A camera head's motors and electronics sit on a U-shaped frame inside a two-part housing. This is the rear part. Datum: where the vertical turning axis and the horizontal tilt axis (X) cross; Y rearward.

- Front part: 120 mm wide, Z −63 to 48, long edges rounded to 10 mm. A foam seal, 1.4 mm thick when squeezed, lies between the parts, centred on Y 0.
- Frame: X ±57, Z −60 to 45, with M3 threads at X ±47.5, Y 9 in its top and underside.
- Two motors, 35 mm square, reach back to Y 82.5; one reaches up to Z 43.6.
- Shafts of 24 mm leave on both axes: below, left and right. This part must come off without removing them.
- Round each shaft the frame carries a lip seal and a foam ring, 33 mm inside and 39 mm outside. The housing's inner wall squeezes the ring to 1.4 mm.
- Camera pods tilt past at X ±65. Behind, there is free room to Y 150 while the head looks forward; with the head turned to the side, the room behind it is open.
- Dust and water jets (IP55); it will be grabbed.
- 150 a year.

Splitting the housing in the plane of both axes lets each part slide off past the shafts. This half therefore has three half-round notches, 26 mm across, which leave 1 mm round each shaft. Round each notch the inner wall presses on the frame's foam ring, and the lip seal closes the shaft itself. Its edge stops at Y 0.7, half of the squeezed seal. To clear the motors it slides back 82 mm, which takes its back to Y 173, so the head is first turned to the side.

I sinter it from PA12: no tool is needed for 150 a year, and nylon survives being grabbed. Paint seals the surface.

The walls are 2.8 mm. That gives the seal a land between the shafts and lets the screw heads sink flush. Inside, the back wall stands 5.7 mm behind the motors, and the roof 1.6 mm above the higher one. The vertical rear corners are rounded to 20 mm and the edges to 10 mm. At X ±60 the sides pass the pods with 5 mm to spare.

Two M3 screws on top and two underneath pull the shell onto the frame, 0.2 mm away. Their holes pierce the wall, so they are set in sealant. The motors' heat in this closed shell is still to be tested.

The part in CadQuery (millimetres):

```python
"""Head rear."""

import cadquery as cq


def four(x, y):
    return [(i * x, j * y) for j in (-1, 1) for i in (1, -1)]


GASKET_GAP = 1.4
HEAD_X, HEAD_Y, HEAD_Z, HEAD_CORNER, HEAD_EDGE, HEAD_WALL = 60, (-58, 91), (-63, 48), 20, 10, 2.8
SEAL_D = 24
HEAD_COVER_SCREWS = four(47.5, 9)         # on top and underneath

CLEARANCE = {3: 3.4, 4: 4.5, 5: 5.5, 6: 6.6, 8: 9}


def countersink(body, plane, points, m, depth):
    """For an ISO 10642 screw."""
    head = 1.12 * m + 0.1
    return (
        body.copyWorkplane(cq.Workplane(plane))
        .pushPoints(points)
        .cskHole(CLEARANCE[m], 2 * head, 90, depth=depth)
    )


SHAFT_GAP_D = SEAL_D + 2                  # where a shaft passes the covers


def head_form(inset):
    """The head behind the gasket, open towards the front."""
    front, back = GASKET_GAP / 2, HEAD_Y[1] - inset
    return (
        cq.Workplane("XY", origin=(0, front, HEAD_Z[0] + inset))
        .box(
            2 * (HEAD_X - inset),
            back - front,
            HEAD_Z[1] - HEAD_Z[0] - 2 * inset,
            centered=(True, False, False),
        )
        .edges("|Z and >Y")
        .fillet(HEAD_CORNER - inset)
        .faces("|Z")
        .edges("not <Y")
        .fillet(HEAD_EDGE - inset)
    )


cover = head_form(0).cut(head_form(HEAD_WALL))

# shaft openings underneath and in both sides
cover = cover.cut(cq.Workplane("XY", origin=(0, 0, HEAD_Z[0])).circle(SHAFT_GAP_D / 2).extrude(4))
cover = cover.cut(cq.Workplane("YZ").circle(SHAFT_GAP_D / 2).extrude(HEAD_X, both=True))

for s, z in zip((-1, 1), HEAD_Z):
    plane = cq.Plane(origin=(0, 0, z), xDir=(s, 0, 0), normal=(0, 0, s))
    cover = countersink(cover, plane, [p for p in HEAD_COVER_SCREWS if p[1] > 0], 3, 4)

result = cover
```
